Two side plates of a toy excavator's stick must stand parallel, 16.2 mm apart between inner faces. Your part ties them together, at two places along the stick.

Each plate is 2.5 mm thick and 13.5 high. At each place it has a slot on its centre line, 8.2 mm along the stick and 2.7 high. A self-tapping screw, 2.3 × 6 with a 5 mm head, comes from outside through each slot and must find its hold in your part. Its head bears on the plate.

Loads are light: bucket and payload weigh 0.3 N, and children will twist the stick. They build it themselves, so it must not be possible to fit the part the wrong way round. We need 40,000 a year.

The slots suit a 2.5 mm sheet with 0.2 to spare, so this is a small laser-cut piece of plywood.

Its body is 10 mm wide and 16.2 long, and its ends set the distance between the plates. An 8 mm tab at each end leaves a 1 mm shoulder on both sides to bear on the plate. The tab reaches only 2.3 mm into the 2.5 mm plate, so the screw head pulls the shoulders tight before it could touch the tab.

A round hole in the edge of thin plywood would need drilling. A 1.6 mm slit comes with the outline, and the 2.3 mm screw cuts its thread into both walls. The slit runs 4 mm past the shoulder, and the screw's point stops at 3.5. Between the two slits 8.2 mm of solid wood remains. The piece is symmetrical, so every way of fitting it is right.

The part in CadQuery (millimetres):

```python
"""Stick spacer."""

import cadquery as cq

PLY = 2.5
TAB_PLAY, TAB_R = 0.2, 0.6  # the rounded corners lead a tab into its slot
TAB_SHORT = 0.2  # a screwed tab ends below the face, so that the screw draws the shoulder tight
SLIT_W, SLIT_DEPTH = 1.6, 6.5  # the screw cuts its thread into the slit's two walls
WIDE_TAB = 8
CYLINDER = dict(ml=3, ticks=30, long_every=5, bore=9, outside=10.4, length=68, flange=(12, 14, 21),
                piston=6, lips=2, rod=80.5, rib=0.7, neck=(18, 6), thumb=12.5)
SPACER_W = 10
SIDE_PLAY = 0.3  # on each side, between the syringe's cradle and the stick's plate
CRADLE_Y = (CYLINDER["outside"] + TAB_PLAY) / 2
STICK_Y = CRADLE_Y + PLY + SIDE_PLAY


def slit_tabs(half_width):
    """Both tabs of a panel that is screwed between two plates, and their slits."""
    tabs = (
        cq.Workplane("XY")
        .rect(WIDE_TAB, 2 * (half_width + PLY - TAB_SHORT))
        .extrude(PLY)
        .edges("|Z")
        .fillet(TAB_R)
    )
    slits = (
        cq.Workplane("XY")
        .rarray(1, 2 * (half_width + PLY) - SLIT_DEPTH, 1, 2)
        .rect(SLIT_W, SLIT_DEPTH)
        .extrude(PLY)
    )
    return tabs, slits


tabs, slits = slit_tabs(STICK_Y)
spacer = (
    cq.Workplane("XY")
    .rect(SPACER_W, 2 * STICK_Y)
    .extrude(PLY)
    .union(tabs)
    .cut(slits)
)

result = spacer
```
